Keypad box of a motor drive. Datum: dial axis on its front face; x right, y up, z out.

- Shelf z -43; control board's front z -39.4, with 2.9 screws at (-21.5, -12), (20.5, -42). A hood on the shelf reaches x -33.9, z -33.3 above y 4.8.
- Display board's front z -8; 2.2 screws at (±28, 19), (7, -19).
- Through the face: display 30.6 x 13 at (-0.5, 31.1); dial hub 9; keys 11.6 at (17, 12.4), 8 at (-19.2, 12.4), (21.5, -4.9), (20.1, -16.8); light pipe 3 at (24.2, 30.8).
- Lens legs: y 26.3, 37; outer faces x -23.4, 24.
- Door y -54.4 to 42.4: 1.6 pins on x -33.7, z 2.2; hook (33.9, -22.2), barb z -10; wire-sealable at (31.9, -22.2).
- Sliding cover below: claws at y -74.6, -81.6, -88.6 need 2 mm ledges, fronts z -33, on rails with insides x -34.5 and 33.6, down to y -93.6; tongue at (-24, -53).

So many openings, bosses and catches in one piece call for a moulding. PC-ABS, flame retardant, is stiff enough for the box and still springs at its hinge.

It is an open-backed box with 2 mm walls, about 71 x 97 mm at the face. Lower down it steps back 18 mm, and its side walls run on as rails with the ledges for the sliding cover. The left wall is cut away round the hood.

Two wells, 11.6 outside and 8 inside, reach down to the control board, so the long way to the screws needs only short screws. Three 4.8 bosses hold the display board. Key openings are 0.4 mm over the keys.

The door's pins sit in knuckles bored 1.8 mm. Two slits leave the lower knuckle on a tongue 12 x 12 mm, which springs aside as the door is snapped in. A rib ending at z -10 catches the door's hook, and an eye with a 1.4 mm hole takes the seal wire.

The part in CadQuery (millimetres):

```python
"""Control carrier."""

import math

import cadquery as cq

STEP_D = 88
SHELF_D = 143
THIN = 2
DRAFT = 0.5
SEAM = 0.5
SNUG, CLOSE, PLAY, EASY = 0.05, 0.1, 0.2, 0.3  # clearances
POCKET_R = 1.3
ROOT_R = 0.8
SMALL_R = 0.5
FAR, THROUGH = 200, 4  # how far cutters reach: past everything, through one wall
SMALL_BOSS, SMALL_PILOT = 4.8, 1.75  # tapping screws 2.2
PASTE = 0.1
MODULE_H = 17
POWER_T = 2
SIGNAL_T = 1.6
POWER_D = STEP_D + PASTE + MODULE_H
POWER_TOP = POWER_D + POWER_T
RELAY_AT = (-1.5, 5.5)
RELAY = (38, 33, 43)
HOOD_ROOM, HOOD_T = 0.8, 1.8  # the shelf rises over the relay
SHELF_H = (-112, 28)
RIB_T = 1.3
LEDGE = 1.6
LEDGE_LEAD = 3
RAIL_FLARE = 1.2
KEYPAD = (54, -18.4, 186)  # the part's origin on the drive, from the housing's middle and the wall; shelf, relay, control board and sliding cover are placed from there too
CARRIER_U, CARRIER_V, APRON_V, APRON_W = (-36.5, 35.6), (-54.8, 42.9), -70.6, -18
CARRIER_FOOT = SHELF_D - KEYPAD[2]
DOOR_U = (-35.6, 35.5)
DOOR_V = (-54.4, 42.4)
DOOR_BACK = 2.7
DOOR_FACE = 4.7
EMBOSS = 0.3
HINGE_U = -33.7
HINGE_W = 2.2
HINGE_PIN = 1.6
KNUCKLE = 1.6
KNUCKLE_R = 2
KNUCKLE_ARM = (12, 12)
KNUCKLE_SLIT = 1.2
WINDOW_U = (-23.8, 24.4)
LENS_WALL = 1.2
LENS_LEGS = (26.3, 37)
LENS_LEG_W = 3
LENS_BARB = 0.4
LENS_CATCH = 4
DISPLAY_AT = (-0.5, 31.1)
DISPLAY = (30.6, 13)
LAMP_AT = (24.2, 30.8)
PIPE_D = 3
DIAL_HUB = 9
ESCAPE_AT = (17, 12.4)
ESCAPE_D = 11.6
LOBES = [(21.5, -4.9), (20.1, -16.8)]
HIDDEN_KEYS, KEY_D = [(-19.2, 12.4), *LOBES], 8  # mode, stop, run
SEAL_AT = (31.9, -22.2)
SEAL_EYE = (3.4, 1.6)
SEAL_HOLE = 1.4
HOOK_WIDE = 6
HOOK_T = 1.6
HOOK_W = -10
KEYBOARD_W = -8
KEYBOARD_SCREWS = [(-28, 19), (28, 19), (7, -19)]
WELLS = [(-21.5, -12), (20.5, -42)]
CONTROL_D = 145
CONTROL_TOP = CONTROL_D + SIGNAL_T
CONTROL_HOLE = 3.2
WELL_D = 11.6
WELL_BORE = 8
LID_RAIL_D = 153
RELEASE_X = 30
RELEASE_W = 8
TONGUE_D = (162.6, 164.8)
TONGUE_CATCH = -71.5
CATCH_T = 1.5


def about(middle, size):
    return middle - size / 2, middle + size / 2


def grown(span, by):
    return span[0] - by, span[1] + by


def pad(xs, ys, zs, draft=0):
    """A rectangle sketched at zs[0] and extruded to zs[1], narrowing by the draft."""
    return (
        cq.Workplane("XY", origin=(sum(xs) / 2, sum(ys) / 2, zs[0]))
        .rect(abs(xs[1] - xs[0]), abs(ys[1] - ys[0]))
        .extrude(zs[1] - zs[0], taper=draft)
    )


def pegs(places, diameter, zs, draft=0):
    """Circles sketched at zs[0] and extruded to zs[1], narrowing by the draft."""
    return (
        cq.Workplane("XY", origin=(0, 0, zs[0]))
        .pushPoints(places)
        .circle(diameter / 2)
        .extrude(zs[1] - zs[0], taper=draft)
    )


def pocket(xs, ys, zs, r):
    """A drafted cutter from zs[0] to its floor at zs[1], which is rounded all round."""
    plan = cq.Sketch().rect(xs[1] - xs[0], ys[1] - ys[0]).vertices().fillet(r)
    return (
        cq.Workplane("XY", origin=(sum(xs) / 2, sum(ys) / 2, zs[0]))
        .placeSketch(plan)
        .extrude(zs[1] - zs[0], taper=DRAFT)
        .faces(">Z")
        .edges()
        .fillet(ROOT_R)
    )


def bosses(part, places, diameter, zs, radius=ROOT_R):
    """Adds drafted bosses and blends them into the face at zs[0] that they stand on."""

    def at_root(edge):
        c = edge.Center()
        return abs(c.z - zs[0]) < PLAY / 2 and any(
            math.hypot(c.x - x, c.y - y) < diameter / 2 for x, y in places
        )

    return part.union(pegs(places, diameter, zs, DRAFT)).edges().filter(at_root).fillet(radius)


def ledge(rail, inward, hs, top, square=False):
    """A stretch of ledge whose ends are ramped, at the edge and underneath. Its upper end may be square where no claw passes."""
    (low, high), root, edge = hs, rail - inward, rail + inward * LEDGE
    first, last = low + LEDGE_LEAD, high - (THIN / 2 if square else LEDGE_LEAD)
    side = (
        cq.Workplane("YZ", origin=(-FAR, 0, 0))
        .polyline([
            (low, top), (low, top - THIN / 2), (first, top - THIN),
            (last, top - THIN), (high, top - THIN / 2), (high, top),
        ])
        .close()
        .extrude(2 * FAR)
    )
    return (
        cq.Workplane("XY", origin=(0, 0, top - THIN))
        .polyline([
            (root, low), (rail, low), (edge, first),
            (edge, high if square else last), (rail, high), (root, high),
        ][::inward])
        .close()
        .extrude(THIN)
        .intersect(side)
    )


def rail_flare(rail, inward, end, zs):
    """A cutter that bevels the inside of a rail's end, so that claws find their way in."""
    return (
        cq.Workplane("XY", origin=(0, 0, zs[0]))
        .polyline([
            (rail - inward * RAIL_FLARE, end),
            (rail + inward * RAIL_FLARE, end),
            (rail + inward * RAIL_FLARE, end + 2 * LEDGE_LEAD),
        ][::inward])
        .close()
        .extrude(zs[1] - zs[0], taper=DRAFT)
    )


def round_relay(room, foot):
    """The spans of a box with that room round the precharge relay, from a depth up."""
    return (
        *[about(middle, size + 2 * room) for middle, size in zip(RELAY_AT, RELAY)],
        (foot, POWER_TOP + RELAY[2] + room),
    )


def hood_way():
    """What the control carrier leaves free for the relay's hood, placed as on the drive."""
    return pad(*round_relay(HOOD_ROOM + HOOD_T + EASY, SHELF_D), DRAFT)


rail_w, rail_v = LID_RAIL_D - KEYPAD[2], SHELF_H[0] - KEYPAD[1]
floor = CONTROL_TOP - KEYPAD[2]
inner = grown(CARRIER_U, -THIN)


def carrier_room():
    top_v = CARRIER_V[1] - THIN
    room = pocket(inner, (CARRIER_V[0] + THIN, top_v), (CARRIER_FOOT, -THIN), POCKET_R)
    room = room.union(pocket(inner, (-FAR, top_v), (CARRIER_FOOT, APRON_W - THIN), POCKET_R))
    for u, inward in zip(inner, (1, -1)):
        room = room.union(rail_flare(u, inward, rail_v - PLAY, (CARRIER_FOOT, rail_w)))
    return room


part = (
    pad(CARRIER_U, CARRIER_V, (CARRIER_FOOT, 0), DRAFT)
    .union(pad(CARRIER_U, (APRON_V, CARRIER_V[1]), (CARRIER_FOOT, APRON_W), DRAFT))
    .union(pad(CARRIER_U, (rail_v, CARRIER_V[1]), (CARRIER_FOOT, rail_w), DRAFT))
    .cut(carrier_room())
    .cut(hood_way().translate(tuple(-k for k in KEYPAD)))
)

# ledges and catch for the control cover
for u, inward in zip(inner, (1, -1)):
    part = part.union(ledge(u, inward, (rail_v + THIN, APRON_V - 1), rail_w, square=True))
catch = TONGUE_CATCH - KEYPAD[1]
part = part.union(
    pad(
        about(RELEASE_X - KEYPAD[0], RELEASE_W),
        (catch - CATCH_T, catch),
        (APRON_W - THIN, TONGUE_D[1] + PLAY - KEYPAD[2]),
    )
)

# screw wells and bosses for the display board
part = bosses(part, WELLS, WELL_D, (-THIN, floor))
part = part.cut(pegs(WELLS, WELL_BORE, (0, floor + THIN), DRAFT))
part = part.cut(pegs(WELLS, CONTROL_HOLE, (floor, floor + THIN)))
part = bosses(part, KEYBOARD_SCREWS, SMALL_BOSS, (-THIN, KEYBOARD_W), SMALL_R)
part = part.cut(pegs(KEYBOARD_SCREWS, SMALL_PILOT, (KEYBOARD_W, -THIN / 2)))

# openings in the face
face = (0, -THIN)
part = part.cut(
    pad(
        about(DISPLAY_AT[0], DISPLAY[0] + 4 * PLAY),
        about(DISPLAY_AT[1], DISPLAY[1] + 4 * PLAY),
        face,
    )
)
for places, diameter in (
    ([(0, 0)], DIAL_HUB + 2 * EASY),
    ([ESCAPE_AT], ESCAPE_D),
    (HIDDEN_KEYS, KEY_D),
    ([LAMP_AT], PIPE_D),
):
    part = part.cut(pegs(places, diameter + 2 * PLAY, face))
for u, inward in zip(grown(WINDOW_U, -2 * PLAY), (1, -1)):
    for v in LENS_LEGS:
        rib = (u - (SNUG + RIB_T) * inward, u - SNUG * inward)
        slot = (u - SNUG * inward, u + (LENS_WALL + LENS_BARB + PLAY) * inward)
        part = part.union(pad(rib, about(v, LENS_LEG_W), (-THIN, -LENS_CATCH), DRAFT))
        part = part.cut(pad(slot, about(v, LENS_LEG_W + PLAY), face))

# hinge knuckles
for v in (DOOR_V[1], DOOR_V[0] + KNUCKLE):
    part = part.union(
        cq.Workplane("XZ", origin=(HINGE_U, v, HINGE_W))
        .moveTo(-KNUCKLE_R, -HINGE_W)
        .lineTo(KNUCKLE_R, -HINGE_W)
        .lineTo(KNUCKLE_R, 0)
        .threePointArc((0, KNUCKLE_R), (-KNUCKLE_R, 0))
        .close()
        .moveTo(0, 0)
        .circle((HINGE_PIN + PLAY) / 2)
        .extrude(KNUCKLE)
    )

# two slits leave the lower knuckle on a springy arm
u, v, slit = CARRIER_U[0] + KNUCKLE_ARM[0], DOOR_V[0] + THIN, (0, -KNUCKLE_ARM[1])
part = part.cut(pad((-FAR, u + KNUCKLE_SLIT), (v, v + KNUCKLE_SLIT), slit, DRAFT))
part = part.cut(pad((u, u + KNUCKLE_SLIT), (-FAR, v + KNUCKLE_SLIT), slit, DRAFT))

# catch for the door's hook
u, v = SEAL_AT
edge = DOOR_U[1] - HOOK_T - CLOSE
hook_v = about(v, HOOK_WIDE + 2 * SEAM)
part = (
    part.union(pad((edge - RIB_T, edge), about(v, HOOK_WIDE + 2 * THIN), (-THIN, HOOK_W), DRAFT))
    .cut(pad((edge, FAR), hook_v, (HOOK_W, 0)))
    .cut(pad((edge - THIN, FAR), hook_v, (HOOK_W - THROUGH, HOOK_W)))
)

# eye for a seal wire
part = part.union(
    pad(about(u, SEAL_EYE[0]), about(v, SEAL_EYE[1]), (0, DOOR_FACE - EMBOSS), DRAFT)
).cut(
    pad(
        about(u, SEAL_HOLE),
        about(v, SEAL_EYE[1] + 2 * PLAY),
        (-THIN - ROOT_R, DOOR_BACK + EASY),
        DRAFT,
    )
)

result = part
```
